Inside a planter's sealed rotor, an intermediate gear links a fixed gear to the one that keeps a planting cup upright. Both neighbours have 35 teeth of module 2, 20 degree pressure angle, 14 mm wide. Their centres are 140 mm apart, and this gear turns midway between them on a fixed 10 mm steel pin. Its pocket is 77 mm across and 16 deep. It turns at 30 r/min in grease. Each mesh carries 316 N in normal soil and 1,040 N when a stone at full depth makes the row's clutch slip. The year's need is 160.

Centres 70 mm from each neighbour leave one answer at module 2: 35 teeth again. As both neighbours are equal, the cup turns back exactly as fast as the rotor turns forward.

The teeth are 14 mm wide, to match the neighbours, which leaves 2 mm of the pocket's depth free. At that slip load the root stress is 1,040 / (14 x 2 x 0.37), about 100 MPa. An idler's teeth bend both ways, but C45 has ample margin for that. In normal soil the flanks see about 380 MPa, so the steel stays soft and needs no grinding after hardening.

The blank is turned, then hobbed, with 0.15 mm taken off the tooth thickness for backlash. The bore is reamed to 14 mm for a bought bronze bush that runs on the pin, and a chamfer on one side leads the bush in.

CAD program (build123d, mm):

```python
"""Idler."""

from math import acos, cos, degrees, pi, radians, sin, tan
from build123d import *

LEAD_IN = 0.5
MODULE = 2
TEETH = 35
GEAR_W = 14
BACKLASH = 0.15
IDLER_BORE = 14
RIGHT = (1, 0, 0)
AHEAD = (0, 1, 0)
DOWN = (0, 0, -1)
SIDES = (-1, 1)
ON_BASE = (Align.CENTER, Align.CENTER, Align.MIN)
CUT = Mode.SUBTRACT


def facing(origin, way, across=None):
    """A place whose z points along way."""
    across = across or (AHEAD if abs(Vector(way).X) > 0.99 else Vector(RIGHT) - Vector(way) * Vector(way).X)
    return Plane(origin, x_dir=across, z_dir=way).location


def polar(radius, angle):
    return radius * cos(radians(angle)), radius * sin(radians(angle))


def lead_in(d, mouths, way):
    with Locations(*[facing(p, way) for p in mouths]):
        Cone(d / 2 + LEAD_IN, d / 2 - LEAD_IN, 2 * LEAD_IN, align=ON_BASE, mode=CUT)


def gear_outline():
    """20 degree involute teeth, one of them on +x."""
    pitch, angle = MODULE * TEETH / 2, radians(20)
    base, root, tip = pitch * cos(angle), pitch - 1.25 * MODULE, pitch + MODULE
    half = lambda r: degrees((pi * MODULE / 2 - BACKLASH) / (2 * pitch) + tan(angle) - angle - tan(acos(base / r)) + acos(base / r))
    flank = [(root, half(base) + 0.35), (pitch - 1, half(pitch - 1)), (pitch + 0.6, half(pitch + 0.6)), (tip, half(tip))]
    with BuildSketch() as shape:
        with BuildLine():
            for k in range(TEETH):
                middle = k * 360 / TEETH
                up, down = ([polar(r, middle + s * a) for r, a in flank] for s in SIDES)
                knee = [polar(base + 0.2, middle + s * half(base + 0.2)) for s in SIDES]
                Line(up[0], knee[0])
                ThreePointArc(knee[0], up[2], up[3])
                ThreePointArc(up[3], polar(tip, middle), down[3])
                ThreePointArc(down[3], down[2], knee[1])
                Line(knee[1], down[0])
                Line(down[0], polar(root, middle + 360 / TEETH - flank[0][1]))
        make_face()
    return shape.sketch


with BuildPart() as part:
    extrude(gear_outline(), GEAR_W / 2, both=True)
    Cylinder(IDLER_BORE / 2, GEAR_W, mode=CUT)
    lead_in(IDLER_BORE, [(0, 0, GEAR_W / 2)], DOWN)

result = part.part
```
